A cable box on a welding robot's turret has a screwed lid, through which the welding line leaves. This gasket keeps hose water, dust and oily dirt out of the joint.

All sizes are from the lid's centre, in mm. The lid is 3 mm steel, 111 wide and 79 high, with R3 corners. Four M4 screws stand at x ±49, y ±33.5. The box has a milled face, and its opening is 85 × 60 with R8 corners, its middle 1.5 above the lid's. Tightened, lid and face lie 0.8 apart. The line tugs at the lid as the arm moves, so the joint mustn't work loose. We build 400 robots a year.

One face is milled, so a thin, firm gasket is enough, with a film of sealant on both sides. I take 1 mm NBR, which stands oil, and which the 0.8 mm gap would squeeze by a fifth. A thick, soft seal would let the lid rock when the line tugs.

The film is there because the 3 mm lid is too limp to seal on this gasket dry. The rim is at least 7.5 times as wide as it is thick, so the two faces grip the rubber and it can hardly spread. To squeeze NBR of 70 Shore by a fifth then takes over 10 N/mm², or 34 kN on the whole gasket, and four M4 screws give about 16 kN. So the lid stops short of the 0.8 mm gap, and midway between screws 98 mm apart it hardly presses: 1 N/mm² on the top and bottom rims, 17 mm wide together, would bow it by over 0.5 mm, but squeezes the rubber by less than 0.02 mm. Hose water would get past a dry gasket there. A 6 mm lid would still bow by 0.07 mm, so a thicker lid is no sure cure. Instead, the gasket is fitted with a film of oil-proof gasket sealant on both faces, which fills what the lid leaves open and is renewed whenever the lid comes off. The screws are then tightened to only 1 N m, so that the wet rubber isn't pressed out, and thread lock keeps them from working loose. Sealant, thread lock and torque have no shape, so the model below gives them in a comment.

The outside matches the lid. The window is 86 × 62 with R8 corners and is set 1 mm high, to follow the opening. As cut, it clears the opening by 0.5 mm at each side and at the top, and by 1.5 mm below. Even if it were squeezed by a fifth, the rim would spread by a quarter of its width, and the rubber would come about 1 mm into the box at the sides and 0.4 mm at the top, where it does no harm. The rim is narrowest along the top, at 7.5 mm. The screw holes are 4.5 mm and keep 3.75 mm of rubber to the nearest edge. A steel-rule die cuts it from sheet in one stroke.

The part in CadQuery (millimetres):

```python
"""Lid gasket."""

import cadquery as cq

GASKET = 1
M4_CLEAR = 4.5
SIDE_BOX = (-129, -18, 185, 264)
LID_SCREWS = (98, 67)


# Fitted with a film of oil-proof gasket sealant on both faces; the lid's screws are set with thread lock and tightened to 1 N m
size = (SIDE_BOX[1] - SIDE_BOX[0], SIDE_BOX[3] - SIDE_BOX[2])
x0, x1, y0, y1 = -43, 43, -30, 32
thick = GASKET

window = (
    cq.Workplane("XY")
    .center((x0 + x1) / 2, (y0 + y1) / 2)
    .rect(x1 - x0, y1 - y0)
    .extrude(thick)
    .edges("|Z")
    .fillet(8)
)

screws = (
    cq.Workplane("XY")
    .rarray(*LID_SCREWS, 2, 2)
    .circle(M4_CLEAR / 2)
    .extrude(thick)
)

result = (
    cq.Workplane("XY")
    .rect(*size)
    .extrude(thick)
    .edges("|Z")
    .fillet(3)
    .cut(window)
    .cut(screws)
)
```
